A strap reel in a wheeled cart turns on an axle fixed at one end only. This upright holds that axle.

- It stands between two level cross tubes, 50.8 mm wide, that are 872.2 mm apart.
- Axle: steel, 25 mm, level, square to the upright, 434.6 mm above the lower cross tube. It must not work loose.
- Reel with full coil: up to 30 kg, its middle 106 mm in front of the upright's middle.
- A steel brake plate, 240 mm across, lies flat against the front face round the axle.
- Behind the upright about 140 mm is free.
- The cart is pushed over rough floors in a damp hall.
- 40 a year.

The reel hangs 106 in front, so it twists the post with 30 x 9.81 x 0.106 = 31 N m. Held at both ends, the post shares this above and below the axle. Rectangular tube of 50.8 x 25.4 x 3.2 then sees about 9 MPa beside the hole, which leaves plenty for bumps.

Width matters more than strength. A 25 hole through a 25.4 tube would cut it in two; 50.8 leaves 12.9 on each side, and matches the cross tubes, so the welds run along flush edges. The broad face also lies flat against the brake plate.

The hole goes through both walls. The axle is then held at two places 25.4 apart over the outside, which keeps it square while it is welded in.

S235 tube is sawn square to 872.2, and the one hole is drilled. The post is painted with the cart's frame.

The model, in build123d:

```python
"""Reel post, lying down: x runs up it from its lower end, on the lower cross tube, and z points to the reel."""

from build123d import *

UP = (0, 0, 1)
CART_X, CART_Y, CART_Z, CART_TUBE = (1162, 2330), (-408, 108), (100, 1023), (25.4, 25.4, 1.6)
CART_L, CART_W, CART_H = (b - a for a, b in (CART_X, CART_Y, CART_Z))
REEL_AT = (1954, 560)
REEL_POST = (50.8, 25.4, 3.2)
AXLE_D = 25
ON_FLOOR = (Align.CENTER, Align.CENTER, Align.MIN)


def aim(point, way):
    """A place at point, with its z axis along way."""
    return Location(Plane(point, x_dir=(0, 1, 0) if abs(way[0]) > 0.9 else (1, 0, 0), z_dir=way))


def tube_radius(size):
    return size[2] + 1.2


def tube(size):
    """The section of a rectangular tube that runs along x."""
    width, height, wall = size
    with BuildSketch(Plane.YZ) as sketch:
        RectangleRounded(width, height, tube_radius(size))
        RectangleRounded(width - 2 * wall, height - 2 * wall, tube_radius(size) - wall, mode=Mode.SUBTRACT)
    return sketch.sketch


def bore(spots, way, d, depth):
    """Holes from spots along way."""
    with Locations(*[aim(p, way) for p in spots]):
        Cylinder(d / 2, depth, align=ON_FLOOR, mode=Mode.SUBTRACT)


def pierce(spots, d, z=0, reach=200):
    """Holes along z through a plate, or through all that lies within reach of the height z."""
    bore([(x, y, z - reach) for x, y in spots], UP, d, 2 * reach)


CART_POST_L = CART_H - 2 * CART_TUBE[0]

with BuildPart() as part:
    extrude(tube(REEL_POST), CART_POST_L)
    pierce([(REEL_AT[1] - CART_Z[0] - CART_TUBE[0], 0)], AXLE_D)

result = part.part
```
